Each end of a contracting wire coil needs a terminal that holds it mechanically and connects it to a copper lead. The coil is 0.62 mm in diameter, wound from 0.15 mm wire that can't be soldered reliably, and pulls with up to 0.39 N.

The terminal sits in a 1.5 mm hole, which runs through a plastic wall 0.8 mm thick and on at the same bore into soft rubber, and the pull draws it against the wall's inner face, which is the datum. Behind that face is a window 3.1 mm long in the direction of the pull, and an identical terminal hangs on the opposite wall. The terminal must be brought up through the window and let into its hole from inside. A neighbour sits 4 mm to the side. The lead, 0.08 mm thick, comes to the inner side. Forty pieces a year are required.

The terminal must crimp, conduct and take solder, and brass C260 does all three. It is turned, drilled and parted off in one chucking.

The bore is 0.65 mm, so the coil slides in with 0.03 mm to spare. The barrel is 1.4 mm across, which leaves 0.375 mm of wall for the crimp and 0.1 mm of play in the hole. It is 1.8 mm long and stands 1 mm beyond the plastic wall. A 0.1 mm chamfer helps it find the hole.

The flange, 2 mm across and 0.4 thick, bears on a ring of 1.37 mm² round the hole. At 0.39 N that is 0.28 MPa, little for plastic. The lead is soldered to its back.

Length is limited by the window. The terminal measures 2.2 mm overall, and the opposite flange takes 0.4 mm of the 3.1. The leads on the backs of the two flanges take 0.08 mm each. That leaves 0.34 mm for the solder and to manoeuvre it in, so both joints must be kept flat.

The part in build123d (millimetres):

```python
"""Coil terminal. The flange bears on z = 0; the barrel is crimped on the coil and passes through the plastic wall."""

from build123d import *

BORE_D = 1.5
FLANGE_D = 2
FLANGE_T = 0.4
BARREL_D = BORE_D - 0.1
BARREL_L = 1.8
BARREL_CHAMFER = 0.1
TERMINAL_BORE = 0.65
LOW = (Align.CENTER, Align.CENTER, Align.MIN)
HIGH = (Align.CENTER, Align.CENTER, Align.MAX)

with BuildPart() as terminal:
    Cylinder(FLANGE_D / 2, FLANGE_T, align=HIGH)
    Cylinder(BARREL_D / 2, BARREL_L, align=LOW)
    chamfer(terminal.edges().sort_by(Axis.Z)[-1], BARREL_CHAMFER)
    Hole(TERMINAL_BORE / 2)

result = terminal.part
```
